Behind the motor of a robot joint, one part holds the shaft's rear bearing and carries the brake. Datum: its brake side, z = 0; angles about the shaft.

- It closes a sleeve of 115 mm bore, whose end lies at z = -3.5. Four M3 studs stand 65 mm out, at 45° and every 90°.
- Bearing: 47 x 12 mm, upper face at z = -1, with thrust both ways.
- Below, windings reach z = -8 outside 38 mm radius, and the rotor's collar turns below z = -14.
- Brake pin: 5 mm, 52 mm out at 180°, with 105 N of side force. Its solenoid has two M3 screws, 10 mm to either side.
- The brake's star, which the pin stops, turns at z = 0.5 to 2, out to 49 mm radius.
- A heat-carrying bar is held by two M3 screws, 44 mm out toward 270° and 31 mm to either side.
- Motor leads come up at 270°, about 53 mm out. Wires pass at 0°, beyond 65 mm.
- 3,000 a year.

The bearing must run true with the motor's sleeve, so its bore and the 115 mm register are turned, in 6061-T6, which also leads the bar's heat into the housing.

The disc is 138 mm across. Its rim is 3.5 mm thick on the sleeve's end, and the middle is 5 mm, so a 1.5 mm step forms the register. It stays 3 mm above the windings.

The bearing sits in a boss of 26 mm radius that reaches down to z = -13, 1 mm clear of the rotor's collar. A 1 mm lip at the top stops it. The bore has 0.015 mm a side for retaining compound, which takes thrust the other way.

The brake pin slides in a plain 5 mm hole. Over 5 mm of thickness, 105 N presses with about 4 MPa on average, and some 23 MPa at the upper edge, as it acts just above the plate. A 10 mm slot lets the motor leads up, and a flat 64.5 mm from the axis leaves the wires their way.

CAD program (CadQuery, mm):

```python
"""Large rear plate. Carries the rear bearing, the brake and the heat bridge; z = 0 is its top"""

import cadquery as cq

r = 75  # barrel and side port
# Frameless motor and its bearings
stator_r = 57.5
bearing = ("6005", 23.5, 12, 16)  # name, outside radius, width, radius between the rings
# Brake and electronics under the cap
post_r = 65
post_angles = (45, 135, 225, 315)
brake_r = 52
brake_angle = 180
motor_angle = 270
switch_r = 44  # joint axis to the row of MOSFETs

WALL = 3.5
RETAIN = 0.015
LEAD_IN = 0.5
BEARING_LIP = (1.5, 1)
REAR_PLATE, REAR_FLANGE, BOSS_WALL, POST_MARGIN = 5, 3.5, 2.5, 4
PIN_GUIDE_R = 2.5
SOLENOID_SCREWS = 20
BRIDGE_SCREWS = 62
WIRE_WAY = 7
LEAD_NOTCH = 10
CLEARANCE = {3: 3.4}
CHAMFER = 0.3

deck_r = post_r + POST_MARGIN
wire_flat = r - WALL - WIRE_WAY
bearing_r, boss_r, lip_r = bearing[1] + RETAIN, bearing[1] + BOSS_WALL, bearing[1] - BEARING_LIP[0]
mouth = -BEARING_LIP[1] - bearing[2]

# Half section, revolved about z
plate = (
    cq.Workplane("XZ")
    .polyline([
        (bearing_r, mouth + LEAD_IN), (bearing_r + LEAD_IN, mouth),
        (boss_r, mouth), (boss_r, -REAR_PLATE),
        (stator_r - CHAMFER, -REAR_PLATE), (stator_r, -REAR_PLATE + CHAMFER),
        (stator_r, -REAR_FLANGE), (deck_r, -REAR_FLANGE),
        (deck_r, -CHAMFER), (deck_r - CHAMFER, 0),
        (lip_r, 0), (lip_r, -BEARING_LIP[1]), (bearing_r, -BEARING_LIP[1]),
    ])
    .close()
    .revolve(360, (0, 0, 0), (0, 1, 0))
)

# Flat for the wires
wire_cut = (
    cq.Workplane("XY", origin=(wire_flat, 0, -REAR_PLATE))
    .box(r - wire_flat, 2 * r, REAR_PLATE, centered=(False, True, False))
)

# Notch for the motor's leads and threads for the heat bridge
motor_cuts = (
    cq.Workplane("XY")
    .transformed(rotate=(0, 0, motor_angle))
    .pushPoints([(brake_r + 12.5, 0)])
    .slot2D(20 + LEAD_NOTCH, LEAD_NOTCH)
    .pushPoints([(switch_r, side * BRIDGE_SCREWS / 2) for side in (-1, 1)])
    .circle(1.5)
    .extrude(-REAR_PLATE)
)

# Screw holes for the posts
post_holes = (
    cq.Workplane("XY")
    .polarArray(post_r, post_angles[0], 360, len(post_angles))
    .circle(CLEARANCE[3] / 2)
    .extrude(-REAR_PLATE)
)

# Pin guide and threads for the brake's solenoid
brake_holes = (
    cq.Workplane("XY")
    .transformed(rotate=(0, 0, brake_angle))
    .pushPoints([(brake_r, side * SOLENOID_SCREWS / 2) for side in (-1, 1)])
    .circle(1.5)
    .pushPoints([(brake_r, 0)])
    .circle(PIN_GUIDE_R)
    .extrude(-REAR_PLATE)
)

result = plate.cut(wire_cut).cut(motor_cuts).cut(post_holes).cut(brake_holes)
```
